The stationary housing round the shaft of a drum cutter carries both bearings and their oil. Depths are below its upper joint.

- Joint: a flange with a 250 mm bore, open for 38 mm upward, and twelve M20 threads on 328 mm, 29 mm deep. Screws go in from below.
- Upper bearing cup: 210 mm, 34 mm wide, its lower face at 33 mm.
- Lower cup: 270 mm, 60 mm wide, its upper face at 153 mm.
- Metal face seal: sealing plane at 237 mm. The fixed half's rubber ring needs a seat 19 mm deep from that plane, with a 10 degree ramp 15 mm long, 309 mm at its widest, and a retaining lip.
- A 324 mm cover turns from 238 mm down; the drum begins at 300 mm.
- M22 x 1.5 oil plugs, front and back.
- Loads: 80 kN upward, 42 kN sideways at 700 mm, reversing.
- Stones and slurry outside; 100 a year.

A waisted, hollow body with a flange suits casting. I choose ductile iron, sand cast on its side round one core. The oil chamber stays as cast; the fits are turned and the bearing seats ground, 0.04 mm tight on the cups.

Upward thrust meets the shoulder above the lower cup: 80 kN on a ring from 236 to 270 mm, about 6 MPa. A 190 mm shoulder holds the upper cup.

The flange is 36 mm thick, so M20 x 60 screws enter the joint by 24 mm. Each needs 80 mm below the flange to go in. The 286 mm waist therefore runs down to 105 mm, and the body widens to 350 mm so gradually that the screw's head still passes it by about 2 mm. The 358 mm rim leaves only 4 mm outside the screw holes.

At the mouth, a 326 mm bore leaves 1 mm round the turning cover, which keeps stones from the seal. The 249.85 mm spigot has an O-ring, and two M16 threads in the flange jack the joint apart.

The part in CadQuery (millimetres):

```python
"""Bearing housing."""

from math import cos, radians, sin, tan
import cadquery as cq

LENGTH = 1240
BODY_L = 540
HEAD_L = 400
FRONT = -90  # azimuth of the front oil plug
EDGE, LEAD = 1, 2  # broken edges; lead-ins for seals, bearings and threads
GLAND_W = 4
GLAND_DEPTH = 2.5
SLIP = 0.15  # play of a spigot
PILOT_D = 250
SPIGOT_H = 12
EYE_AT = -105
BELL_L, BELL_D, WAIST_D, WAIST_END, CONE_END, RIM_D, RIM_T = 269, 350, 286, 105, 195, 358, 36
JOINT_PCD = 328
JOINT_N = 12
JOINT_M = 20
JACK_M = 16
PLUG_DROP = 82
PLUG_M = 22
PLUG_SEAT_D = 30
PLUG_SEAT_R = 137
MOUTH_D, CHAMBER_D, ABUT_D, ABUT_H, RIM_FILLET, CUP_FILLET, CUP_FIT = 326, 236, 190, 12, 3, 2, 0.04
LOWER_BEARING, UPPER_BEARING = (150, 270, 77, 73, 60), (140, 210, 45, 45, 34)  # ISO 355 sizes 32230 and 32028 X
FACE_SEAL_D = 309
FACE_SEAL_H = 19
RAMP_ANGLE = 10
RAMP_FROM = 4
LIP_D = 307.5
LIP_AT = 2
COLLAR_FROM = 44
COLLAR_TO = 64
LOWER_AT = 70
UPPER_AT = 267
CLEARANCE = {8: 9, 10: 11, 12: 13.5, 16: 17.5, 20: 22}  # ISO 273
JOINT_Z = LENGTH - BODY_L
SPAN = JOINT_Z - HEAD_L  # from the drum's upper face to the joint
PLUGS_AT = (FRONT, FRONT + 180)
LOWER_SEAT_D, UPPER_SEAT_D = LOWER_BEARING[1] - CUP_FIT, UPPER_BEARING[1] - CUP_FIT
LOWER_SEAT_Z, UPPER_SEAT_Z = LOWER_AT + LOWER_BEARING[2] - SPAN, UPPER_AT - SPAN
MOUTH_Z, SEAL_SEAT_Z = COLLAR_TO - SPAN, COLLAR_FROM + 2 * FACE_SEAL_H - SPAN
RAMP_END_D = FACE_SEAL_D - 2 * (FACE_SEAL_H - RAMP_FROM) * tan(radians(RAMP_ANGLE))


def half_section(*corners):
    """The profile that is revolved about Z, from (diameter, z) corners."""
    return cq.Workplane("XZ").polyline([(d / 2, z) for d, z in corners]).close()


def gland(d, z):
    """An O-ring groove about z, in a spigot of diameter d."""
    return (
        cq.Workplane("XY", origin=(0, 0, z - GLAND_W / 2))
        .circle((d + 1) / 2)
        .circle(d / 2 - GLAND_DEPTH)
        .extrude(GLAND_W)
    )


def rims(piece, *corners):
    """The circular edges at these (diameter, z) corners."""
    return piece.edges("%CIRCLE").filter(
        lambda e: any(abs(2 * e.radius() - d) + abs(e.Center().z - z) < 0.01 for d, z in corners)
    )


def radial(azimuth, r, z):
    """A workplane on a round wall, with its Z pointing outward and its X downward."""
    x, y = cos(radians(azimuth)), sin(radians(azimuth))
    return cq.Workplane(cq.Plane(origin=(r * x, r * y, z), xDir=(0, 0, -1), normal=(x, y, 0)))


def seal_seat(floor, way):
    """The corners of a face seal's seat, from its floor toward the lapped faces, which lie that way: a ramp for the toric ring, and a lip that keeps it in."""
    corners = (RAMP_END_D, FACE_SEAL_H), (FACE_SEAL_D, RAMP_FROM), (LIP_D, LIP_AT + 0.5), (LIP_D, LIP_AT), (LIP_D + 2 * EDGE, LIP_AT - EDGE)
    return [(d, floor + way * (FACE_SEAL_H - depth)) for d, depth in corners]


spigot = PILOT_D - SLIP
bell = half_section(
    (MOUTH_D, -BELL_L), (BELL_D, -BELL_L), (BELL_D, -CONE_END), (WAIST_D, -WAIST_END), (WAIST_D, -RIM_T), (RIM_D, -RIM_T),
    (RIM_D, 0), (spigot, 0), (spigot, SPIGOT_H), (UPPER_SEAT_D, SPIGOT_H), (UPPER_SEAT_D, UPPER_SEAT_Z), (ABUT_D, UPPER_SEAT_Z),
    (ABUT_D, UPPER_SEAT_Z - ABUT_H), (CHAMBER_D, UPPER_SEAT_Z - ABUT_H - (CHAMBER_D - ABUT_D) / 2), (CHAMBER_D, LOWER_SEAT_Z),
    (LOWER_SEAT_D, LOWER_SEAT_Z), (LOWER_SEAT_D, SEAL_SEAT_Z), *seal_seat(SEAL_SEAT_Z, -1), (MOUTH_D, MOUTH_Z),
).revolve(360, (0, 0), (0, 1))
bell = rims(bell, (BELL_D, -BELL_L), (LOWER_SEAT_D, SEAL_SEAT_Z), (UPPER_SEAT_D, SPIGOT_H)).chamfer(LEAD)
bell = rims(bell, (RIM_D, 0), (spigot, SPIGOT_H)).chamfer(EDGE)
bell = rims(bell, (WAIST_D, -RIM_T)).fillet(RIM_FILLET)
bell = rims(bell, (LOWER_SEAT_D, LOWER_SEAT_Z), (UPPER_SEAT_D, UPPER_SEAT_Z)).fillet(CUP_FILLET)
bell = bell.cut(gland(PILOT_D, SPIGOT_H / 2))

joint_holes = cq.Workplane("XY").polarArray(JOINT_PCD / 2, 0, 360, JOINT_N).circle(CLEARANCE[JOINT_M] / 2).extrude(-RIM_T)
jack_holes = cq.Workplane("XY").polarArray(JOINT_PCD / 2, EYE_AT, 360, 2).circle(JACK_M / 2).extrude(-RIM_T)
bell = bell.cut(joint_holes).cut(jack_holes)

for a in PLUGS_AT:
    wall = radial(a, WAIST_D / 2, -PLUG_DROP)
    bell = bell.cut(wall.circle(PLUG_SEAT_D / 2).extrude(-(WAIST_D / 2 - PLUG_SEAT_R)))
    wall = radial(a, WAIST_D / 2, -PLUG_DROP)
    bell = bell.cut(wall.circle(PLUG_M / 2).extrude(-((WAIST_D - CHAMBER_D) / 2 + 1)))

result = bell
```
